- Spaces a quadcopter's top plate from its lower circuit board, and takes the screws that hold the stack together.
- Datum: the board's top face, on the post's axis.
- The board is 1.0 mm thick, has a 3.0 mm hole here, and lies flat on a support below.
- An M2 screw comes from below; its tip reaches 2.6 to 3.0 mm above the datum.
- Another M2 screw comes from above, down to 4.1 mm.
- A 0.3 mm washer with a 3.1 mm hole must lie at 6.5 mm. The plate rests on it and has a recess 3.1 mm wide and 0.8 mm deep, by which it is to be centred.
- Must not turn while either screw is driven.
- Load: screw tension, and a share of a 30 N knock on the camera above.
- As light as practical; 12,000 a year.

It is a small round part with threads at both ends, so I turn it from 6061-T6 bar. Aluminium keeps it light and still holds an M2 thread.

The body is 4 mm across and 6.5 mm long between shoulders, which sets the washer's height. Below is a 3.1 mm foot, knurled and pressed into the board's 3.0 mm hole, so the post can't turn with the screw. The foot is 0.9 mm long and ends 0.1 mm short of the board's underside, so the board still lies flat. On top a 3.0 mm spigot, 1 mm high, passes through the washer and centres the plate with its last 0.7 mm.

One M2 thread runs right through. The two screw tips stay at least 1.1 mm apart. Both ends are chamfered to lead in.

CAD program (CadQuery, mm):

```python
"""Standoff. Its shoulder stands on z = 0."""

import cadquery as cq

STANDOFF_D, STANDOFF_L, STANDOFF_CHAMFER = 4, 6.5, 0.1
SHANK_D = 3.1
SHANK_L = 0.9
SPIGOT_D = 3
SPIGOT_L = 1
SPIGOT_CHAMFER = 0.2
STACK_THREAD = 2

shank = cq.Workplane("XY").circle(SHANK_D / 2).extrude(-SHANK_L)
spigot = cq.Workplane("XY").circle(SPIGOT_D / 2).extrude(STANDOFF_L + SPIGOT_L)

standoff = (
    cq.Workplane("XY")
    .circle(STANDOFF_D / 2)
    .extrude(STANDOFF_L)
    .faces("<Z or >Z")
    .edges()
    .chamfer(STANDOFF_CHAMFER)
    .union(shank)
    .union(spigot)
    .faces("<Z or >Z")
    .edges()
    .chamfer(SPIGOT_CHAMFER)
    .faces(">Z")
    .workplane(origin=(0, 0, 0))
    .hole(STACK_THREAD)
)

result = standoff
```
